Job: to hold a cable inside a plastic cover so that a 30 N pull, or a twist, never reaches the plug.

Datum: the ends of two plastic bosses, side by side.
- The bosses are 5.4 mm across and 11.6 mm apart, with pilot holes 8.7 mm deep.
- Two tapping screws, 2.9 × 9.5 mm, with 5.6 mm heads.
- The cable runs between the bosses. Its jacket is 5.8 mm across, soft PVC.
- A plastic rib beyond the cable lies 4.8 mm from the datum. The jacket has to be squeezed to that size.

The part must not cut the jacket, and must not bow and lose its grip over the years at 0 to 60 °C. One is used in each of 2,000 instruments a year.

A flat bar across the bosses is enough. The bosses act as the stop, so the jacket is squeezed by 1.0 mm however hard the screws are turned.

Stainless 304 sheet does not creep as a plastic bar would, so the bar stays flat. The outline is laser cut, which needs no tool at this number, and the bar is tumbled to take the sharp edges off where they press on the PVC.

The thickness also has to suit the screws. Under 0.8 mm, a 9.5 mm screw would reach the bottom of its pilot before it clamped. At 1.5 mm, 8.0 mm of screw enters the 8.7 mm hole.

The bar is 6.4 mm wide with round ends, which carries the 5.6 mm heads and spreads the pressure along the jacket. Two 3.2 mm holes pass the screws freely.

The model, in OpenSCAD:

```openscad
// Cable clamp.

$fn = 96;

SCREW_HOLE_D = 3.2;
BAR_W = 6.4;
BAR_T = 1.5;
BOSS_X = 5.8;
eps = 0.01;

difference() {
    linear_extrude(BAR_T)
        hull()
            for (x = [-BOSS_X, BOSS_X])
                translate([x, 0])
                    circle(d = BAR_W);

    for (x = [-BOSS_X, BOSS_X])
        translate([x, 0, -eps])
            cylinder(d = SCREW_HOLE_D, h = BAR_T + 2 * eps);
}
```
